Some customers' sensors have no mount of their own. This platform hangs under a drone's nose so that they can strap or tie such a sensor down.

Measured from the platform's centre, x sideways and y lengthwise:

- Two brackets above carry it. Each has two M2.5 threads, at x = ±12.5, on the lines y = ±24.5.
- Payload: 0.3 kg, which presses with 9 N in a hard landing, at the middle.
- Straps and ties of various widths must pass at many places across it.
- It may not exceed 70 x 70 mm, so that it stays out of the camera's view.
- Keep it light and flat; it is used outdoors.

3,000 a year.

Slots for straps take up half of this plate's width, so what remains has to be stiff. I use 1.6 mm FR4, drilled and routed; it is flat, light and needs no mould.

The tray is 60 mm square with 6 mm corners. Seven lengthwise slots cross it: five of 39 to 40 mm between the bracket lines, and two of 52 mm along the edges. They are 4 or 5 mm wide. The strips between them are 3.2 to 4.4 mm, and 3 mm is left outside the outer slots.

That leaves 30 mm of material across the middle, but the strips are joined only at their ends, so a small sensor may rest on just the two beside the centre slot, 8.8 mm in all. With 9 N halfway between brackets 49 mm apart, the moment is 110 N mm and the stress in those two strips 29 MPa, which is still low for glass-epoxy.

The four 2.7 mm screw holes lie beyond the ends of the inner slots, with over 4 mm of board round each.

The model, in CadQuery:

```python
"""Tray."""

import cadquery as cq

PLATE = 1.6
CLEAR_M25 = 2.7
TRAY = 60
TRAY_R = 6
TRAY_SLOTS = ((0, 4, 40), (8.4, 4, 39), (17.3, 5, 39), (25, 4, 52))  # x, width, length
BRACKETS = 49
TRAY_SCREW_X = 12.5
SIDES = (-1, 1)
TRAY_HOLES = [(s * TRAY_SCREW_X, e * BRACKETS / 2) for e in SIDES for s in SIDES]

tray = (
    cq.Workplane("XY")
    .box(TRAY, TRAY, PLATE, centered=(True, True, False))
    .edges("|Z")
    .fillet(TRAY_R)
    .faces(">Z")
    .workplane()
    .pushPoints(TRAY_HOLES)
    .hole(CLEAR_M25)
)
for x, width, length in TRAY_SLOTS:
    tray = (
        tray.faces(">Z")
        .workplane()
        .pushPoints([(at, 0) for at in {x, -x}])
        .slot2D(length, width, 90)
        .cutThruAll()
    )

result = tray
```
